- Lever on the inboard end of a drone's wing flap. A pushrod pulls it to lower the flap.
- Datum: the hinge axis, with X aft and Y down from the flap when it is up.
- The flap's end is a wedge: round nose of 10 mm radius about the hinge, flat underside at Y 10, tail at X 72. The fixed spar stands 11 mm ahead of the hinge.
- The flap swings 70° down. The servo arm is 32 mm long and moves in parallel with the horn; the rod runs nearly along X.
- Two 2.5 mm dowel pins enter the flap's end at X 8 and 26, in the middle of the wedge.
- The rod turns on a shoulder screw with 3 mm of M3 thread.
- Fixed trailing edge: 4 mm inboard of the flap.
- Servo peak torque: 3 N·m. Ten a year.

With 70° of travel, leverage must not collapse at either end. I put the rod's hole 32 mm from the hinge at 55° from X. It then moves from 55° to 125°, evenly about the upright, and the lever arm never falls below about 25 mm. Peak rod force is 3 N·m / 25 mm = 120 N.

The foot copies the flap's wedge as far as X 36, with the same round nose, so it keeps the same 1 mm gap to the spar as it turns. It is bonded to the flap's end and held by both pins.

Sheet of 3 mm gives the screw its full thread and leaves 1 mm to the fixed trailing edge. Where the arm leaves the flap it is some 16 mm wide and bends at about 15 MPa, so soft 5052 is plenty. The profile is laser-cut, then drilled and tapped.

CAD program (FreeCAD, mm):

```python
"""Flap horn."""

import math
import FreeCAD as App
import Part
from FreeCAD import Vector

WING_SURFACE = (10, 72)
FLAP_HORN = 55
HORN = 32
LINK_T = 3
HORN_PINS = (8, 26)
HORN_PIN_HOLE = 2.6
LINK_PIN = (4, 3, 3)


def polar(r, a, about=Vector(0, 0, 0)):
    return about + Vector(r * math.cos(math.radians(a)), r * math.sin(math.radians(a)), 0)


def lever(a, ra, b, rb):
    """The face round two circles, from the tangent points on the first."""
    way = math.degrees(math.atan2(b.y - a.y, b.x - a.x))
    open_ = math.degrees(math.acos((ra - rb) / a.distanceToPoint(b)))
    big = [polar(ra, way + t, a) for t in (open_, -open_)]
    small = [polar(rb, way + t, b) for t in (-open_, 0, open_)]
    return Part.Face(Part.Wire([
        Part.LineSegment(big[1], small[0]).toShape(),
        Part.Arc(*small).toShape(),
        Part.LineSegment(small[2], big[0]).toShape(),
        Part.LineSegment(big[0], big[1]).toShape(),
    ]))


def drill(shape, places, d):
    """Round holes through the horn."""
    return shape.cut([Part.makeCylinder(d / 2, LINK_T + 2, p - Vector(0, 0, 1)) for p in places])


def surface_middle(half, chord):
    """The angle from the flat face to the middle of the wedge, whose faces both leave the round nose on a tangent."""
    return math.degrees(math.atan2(half - 2, chord) + math.asin(half / math.hypot(chord, half - 2))) / 2


def surface_section(half, chord, end):
    """The nose is round about the hinge, so its gap of 1 to the rear spar is the same at every angle."""
    slope = 2 * surface_middle(half, chord)
    s = math.radians(slope)
    corners = [
        Vector(0, half, 0),
        Vector(end, half, 0),
        Vector(end, end * math.tan(s) - half / math.cos(s), 0),
        polar(half, slope - 90),
    ]
    nose = Part.Arc(corners[-1], Vector(-half, 0, 0), corners[0]).toShape()
    return Part.Face(Part.Wire(Part.makePolygon(corners).Edges + [nose]))


def horn_pins(half, chord):
    """In the middle of the wedge."""
    return [Vector(x, x * math.tan(math.radians(surface_middle(half, chord))), 0) for x in HORN_PINS]


def make_horn(size, angle, radius):
    half, tip = size[0], polar(radius, angle)
    up = Vector(0, 0, LINK_T)
    horn = surface_section(*size, 36).extrude(up)
    arm = lever(Vector(max(tip.x - 1, 5), half / 2, 0), half - 1, tip, 4).extrude(up)
    horn = horn.fuse(arm).removeSplitter()
    horn = drill(horn, [tip], LINK_PIN[1])
    return drill(horn, horn_pins(*size), HORN_PIN_HOLE)


result = make_horn(WING_SURFACE, FLAP_HORN, HORN)
Part.show(result)
```
